One piece on a pool robot's left front corner must carry a track wheel outside the hull and the free end of a brush inside it.

Datum: the wheel housing's face to which the piece is screwed, outward positive. The housing's rim stands out to 9.5 mm around it.
- Housing bore: 34.3 mm, narrowing to 33.95 mm at −20. Screw holes for 3.5 mm screws at ±24.5 mm above and below the axis.
- Wheel bearing, which must not turn: occupies 9 to 41.3 mm and is 19.8 mm across up to 15.5, where the wheel's turning hub begins. The bearing has a 9.8 mm socket from 31.2 to 33, a 15.4 mm bore inboard of that, and four slots 2.7 mm wide, on the diagonals, from 9 to 15.5. A 4.2 × 13 mm thread-forming screw holds it against a stop at 33.
- Brush bore, acetal, turning at 38 rpm: 20.5 mm at −21, tapering to 19.6 mm at −62.
- Loads: 210 N radial at 31 when a track jams; 20 N at −41.
- Always wet, no grease; 30,000 a year.

A flange in the middle, a stub outward and a pin inward make this one injection moulding, so wheel and brush share an axis. Glass-filled PBT is stiff and keeps its size under water. Its fibres are hard on the acetal brush bore, but the pressure there is low: 20 N / (20 × 40 mm) = 0.025 MPa.

The flange is 2.5 mm thick and screwed on above and below. Behind it a spigot fills the housing's bore and takes the side load off the screws.

Outward, a boss about 10 mm thick with four keys enters the bearing; the keys stop it turning. The weakest section is where the outer ring ends, 16 mm from the wheel's load: 210 × 16 × 6 / 850 mm⁴ = 24 MPa.

Inward, the hollow pin reaches to −61 and follows the brush bore's taper with 0.3 mm of play across. Four ribs tie it to the spigot.

The stub is cored from inside and the pin is hollow. That keeps walls near 2 to 3 mm, which limits sinks. The glass fibres can still warp the piece, so the first mouldings must be tried for a brush that turns freely on the pin.

CAD program (build123d, mm):

```python
"""Fixed axle. Carries the left front wheel outside and the brush's free end inside.
z runs outward along the axis, and the brief's datum is at z = 133; the flange's screws lie along y."""

import math
from build123d import *

WALL = 2.5
GAP = 0.3  # between mouldings that lie side by side
ROOT_R = 0.6
PILOT = {2.9: 2.3, 3.5: 2.8, 4.2: 3.35}  # cored holes for the thread-forming screws
CLEAR = {2.9: 3.3, 3.5: 4.0, 4.2: 4.7}
HUB_X = 148.5
STUB_D = 9.6
STUB_END = 166
STUB_KEY = 1.1
FRONT_HOUSING_X = 113
BRUSH_L = 219
AXLE_SEAT = 34
AXLE_SEAT_END = 133
AXLE_PIN = 20
AXLE_TIP = 72
AXLE_SCREW_R = 24.5


def slope(degrees):
    return math.tan(math.radians(degrees))


def polar(r, degrees, centre=(0, 0)):
    return (centre[0] + r * math.cos(math.radians(degrees)), centre[1] + r * math.sin(math.radians(degrees)))


def peg(start, end, d, draft=1.0):
    """A round boss or pin, d across at its start, narrowing toward its end by the draft."""
    way = Vector(end) - Vector(start)
    plane = Plane(start, z_dir=way)
    return Solid.make_cone(d / 2, d / 2 - way.length * slope(draft), way.length, plane) if draft else Solid.make_cylinder(d / 2, way.length, plane)


def grown(points, by):
    """A polygon with every side moved outward."""
    turn = math.copysign(1, sum(a[0] * b[1] - b[0] * a[1] for a, b in zip(points, points[1:] + points[:1])))
    moved = []
    for before, here, after in zip(points[-1:] + points[:-1], points, points[1:] + points[:1]):
        n1, n2 = (Vector(b[1] - a[1], a[0] - b[0]).normalized() * turn for a, b in ((before, here), (here, after)))
        shift = (n1 + n2) * (by / (1 + n1.dot(n2)))
        moved.append((here[0] + shift.X, here[1] + shift.Y, *here[2:]))
    return moved


def point(axis, at, u, v):
    """Across x the two sizes are (y, z), across y (x, z), across z (x, y)."""
    return Vector({"x": (at, u, v), "y": (u, at, v), "z": (u, v, at)}[axis])


def contour(axis, at, points):
    """A polygon across an axis; a corner with a third number is rounded by that radius."""
    spots, bends = [point(axis, at, *p[:2]) for p in points], []
    for before, here, after, corner in zip(spots[-1:] + spots[:-1], spots, spots[1:] + spots[:1], points):
        a, b = (before - here).normalized(), (after - here).normalized()
        half = math.radians(a.get_angle(b)) / 2
        bends.append([p for r in corner[2:] for p in (here + a * (r / math.tan(half)), here + (a + b).normalized() * (r / math.sin(half) - r), here + b * (r / math.tan(half)))] or [here])
    return Wire([e for a, b in zip(bends, bends[1:] + bends[:1]) for e in ([Edge.make_three_point_arc(*a)] if a[1:] else []) + [Edge.make_line(a[-1], b[0])]])


def prism(axis, span, points, draft=0.0):
    """A polygon drawn along an axis; with draft it narrows from the first end of the span to the second."""
    points = list(points)
    first = contour(axis, span[0], points)
    if not draft:
        return Solid.extrude(Face(first), point(axis, span[1] - span[0], 0, 0))
    last = contour(axis, span[1], grown(points, -abs(span[1] - span[0]) * slope(draft)))
    return Solid.make_loft([first, last], ruled=True)


def rounded(axis, at, u, v, r):
    """A rectangle with round corners."""
    (u0, u1), (v0, v1) = sorted(u), sorted(v)
    centres = [(u1 - r, v1 - r), (u0 + r, v1 - r), (u0 + r, v0 + r), (u1 - r, v0 + r)]
    arcs = [[point(axis, at, *polar(r, 90 * k + a, c)) for a in (0, 45, 90)] for k, c in enumerate(centres)]
    return Wire([e for a, b in zip(arcs, arcs[1:] + arcs[:1]) for e in (Edge.make_three_point_arc(*a), Edge.make_line(a[2], b[0]))])


def block(x, y, z, draft=0.0, axis="z", r=0.0):
    """A box between these limits; with draft it narrows from the first limit on the axis to the second; r rounds the edges along the axis."""
    span, u, v = {"x": (x, y, z), "y": (y, x, z), "z": (z, x, y)}[axis]
    (u0, u1), (v0, v1) = sorted(u), sorted(v)
    if not r:
        return prism(axis, span, [(u0, v0), (u1, v0), (u1, v1), (u0, v1)], draft)
    if not draft:
        return Solid.extrude(Face(rounded(axis, span[0], u, v, r)), point(axis, span[1] - span[0], 0, 0))
    d = abs(span[1] - span[0]) * slope(draft)
    return Solid.make_loft([rounded(axis, span[0], u, v, r), rounded(axis, span[1], (u0 + d, u1 - d), (v0 + d, v1 - d), max(r - d, 0.3))], ruled=True)


def about(middle, half):
    return (middle - half, middle + half)


def turned(points):
    """An outline of (radius, z) turned about z."""
    return Solid.revolve(Face(contour("y", 0, points)), 360, Axis.Z)


def inside_corners(part, *within, sharper=55):
    """The edges at which two faces meet in a notch, but for those across a rib's end: all of them, or those whose middles lie within these bodies."""
    sides = {}
    for face in part.faces():
        for edge in face.edges():
            sides.setdefault(edge, []).append(face)
    turns = {edge: faces[0].normal_at(edge @ 0.5).get_signed_angle(faces[1].normal_at(edge @ 0.5), edge % 0.5) for edge, faces in sides.items() if len(faces) == 2}
    ridges = {vertex for edge, turn in turns.items() if turn > sharper for vertex in edge.vertices()}
    across_rib = lambda edge: edge.length < WALL + 0.5 and ridges.issuperset(edge.vertices())
    return [edge for edge, turn in turns.items() if turn < -sharper and not across_rib(edge) and (not within or any(body.is_inside(edge @ 0.5) for body in within))]


def spun(shape, degrees):
    return shape.rotate(Axis.Z, degrees)


def stub(root):
    """A wheel's stub along z: a ribbed screw boss, the ring that seats the bearing, and four keys between them."""
    ring = turned([(10.1, root), (13, root), (12.5, HUB_X - GAP), (10.25, HUB_X - GAP)])
    steps = [(11, root), (11, HUB_X - GAP), (7.4, HUB_X - GAP), (7.2, STUB_END - 2.3)]
    key = prism("y", (-2, 2), steps + [(-x, z) for x, z in steps[::-1]]) & block((-12, 12), about(0, STUB_KEY + (HUB_X - root) * slope(0.6)), (root, STUB_END), 0.6)
    return [peg((0, 0, root), (0, 0, STUB_END), STUB_D + 2 * (STUB_END - root) * slope(0.6), 0.6), ring, spun(key, 45), spun(key, 135)]


def blind_hole(start, end, d, draft=0.1):
    """Its core pin's end is rounded."""
    pin = peg(start, end, d, draft)
    return pin.fillet(ROOT_R, pin.edges().sort_by(Axis(start, Vector(end) - Vector(start)))[-1:])


def stub_hole(end, root, draft=0.3):
    return blind_hole((0, 0, end), (0, 0, root), PILOT[4.2] + 0.15, draft)


def axle_flange():
    """The flange, screwed to the wheel housing above and below the axis."""
    with BuildPart() as flange:
        with BuildSketch(Plane.XY.offset(AXLE_SEAT_END)):
            Circle(AXLE_SEAT / 2 + 3)
            SlotCenterToCenter(2 * AXLE_SCREW_R, 10, rotation=90)
            with Locations((0, AXLE_SCREW_R), (0, -AXLE_SCREW_R)):
                Circle(CLEAR[3.5] / 2, mode=Mode.SUBTRACT)
        extrude(amount=WALL)
    return flange.part


def axle_pin(shoulder, play):
    """The hollow pin that enters the brush's bore, with this play across."""
    r = AXLE_PIN / 2
    outside = lambda z: (r + 0.25 - play / 2 + (z - BRUSH_L / 2 - WALL) * slope(0.6), z)
    return spun(turned([(r - 2, AXLE_TIP), (r - 0.7, AXLE_TIP), outside(AXLE_TIP + 1), outside(shoulder), (r - 2.65, shoulder)]), 45)


def axle_stub_holes():
    """The screw's hole, and the one that cores the stub from inside."""
    return [stub_hole(STUB_END, STUB_END - 13, 0.6), peg((0, 0, AXLE_SEAT_END - 1), (0, 0, STUB_END - 15), 5.8)]


r, face = AXLE_SEAT / 2 + 0.05, AXLE_SEAT_END
with BuildPart() as shaft:
    add(axle_flange())
    add(spun(turned([(r, face), (r - 0.22, FRONT_HOUSING_X), (r - 2.2, FRONT_HOUSING_X), (r - 2.5, face)]), 45))
    add(axle_pin(face, 0.3))
    add([spun(block((AXLE_PIN / 2 - 1, r - 1), (-1, 1), (face, FRONT_HOUSING_X), 0.7), a) for a in (0, 90, 180, 270)])
    add(stub(face + 1))
    fillet(inside_corners(shaft.part, peg((0, 0, AXLE_TIP), (0, 0, STUB_END), AXLE_SEAT - 1, 0)), ROOT_R)
    add(axle_stub_holes(), mode=Mode.SUBTRACT)

result = shaft.part
```
